Each pole of a breaker has a copper contact arm that must be carried by a common crossbar yet pivot on it by a few degrees. Design the piece between them; the same piece on the middle pole also takes the drive.

From the crossbar's axis (y toward the contacts, z toward the front): the bar is 5.5 mm square, with its sides along y and z. The arm is 3 mm thick and pivots on a 3 mm pin at y 9.5, z -3.5. The drive links act on another 3 mm pin at y 24, z -4, with up to 70 N in all. Their inner faces are 5.4 mm apart. Nothing may slip on the bar over 10,000 operations. We need 300,000 a year, all alike.

The arm needs support on both sides, so the carrier is a U: two cheeks 3.2 mm apart, joined by a web in front of the crossbar. This leaves 0.1 mm beside each face of the arm. Between arm and links there is 1.2 mm a side, which settles 1 mm sheet with play on both faces.

A square 5.5 mm hole in each cheek carries torque directly, and the cheeks can be swaged onto the bar. Both pin holes are 3.2 mm. Outer poles leave the drive hole empty, but one die makes all three.

With 35 N per cheek, the bending moment where the nose begins is 35 × 17.5 = 610 N mm. The 7.6 mm deep section sees about 65 MPa, so DC01 is enough. It is pierced and folded in a progressive die, then zinc plated.

The part in CadQuery (millimetres):

```python
"""Carrier."""

import cadquery as cq

PLAY = 0.1
ARM_T = 3
CROSSBAR, ARM_PIVOT, LOWER_PIVOT = cq.Vector(143, 28), cq.Vector(152.5, 24.5), cq.Vector(167, 24)
SQUARE = 5.5
PIN_D = 3
CARRIER_T = 1
CHEEK_X = ARM_T / 2 + PLAY
CARRIER_FRONT = 6.5


def outline(corners, r, holes, d, start, t):
    """A side-view blank, t thick along X from start, through corners (y, z) of radius r, or (y, z, own radius), less holes of diameter d."""
    blank = (
        cq.Workplane("YZ", origin=(start, 0, 0))
        .polyline([c[:2] for c in corners]).close()
        .pushPoints(holes).circle(d / 2)
        .extrude(t)
    )
    for c in corners:
        y, z, radius = (*c, r)[:3]
        if radius:
            corner = cq.selectors.NearestToPointSelector((start + t / 2, y, z))
            blank = blank.edges(corner).fillet(radius)
    return blank


def rounded_bar(x, front, r):
    """A bar along Y, 2 * x wide, with its two front edges rounded."""
    return (
        cq.Workplane("XZ", origin=(0, 30, 0))
        .moveTo(0, (front - 10) / 2).rect(2 * x, front + 10)
        .extrude(40)
        .edges("|Y and >Z").fillet(r)
    )


nose = LOWER_PIVOT - CROSSBAR
side = outline(
    [(-5, 8, 0), (3.5, 8, 0), (3.5, 4.5, 0.5), (6.5, 0.5),
     (nose.x + 3.4, nose.y + 3.3, 3), (nose.x + 3.4, nose.y - 3.3, 3), (-5, nose.y - 3)],
    2, [(ARM_PIVOT - CROSSBAR).toTuple()[:2], nose.toTuple()[:2]], PIN_D + 2 * PLAY, -5, 10,
)

carrier = (
    rounded_bar(CHEEK_X + CARRIER_T, CARRIER_FRONT, 0.6 + CARRIER_T)
    .cut(rounded_bar(CHEEK_X, CARRIER_FRONT - CARRIER_T, 0.6))
    .intersect(side)
    .cut(cq.Workplane().box(10, SQUARE, SQUARE))
)

result = carrier
```
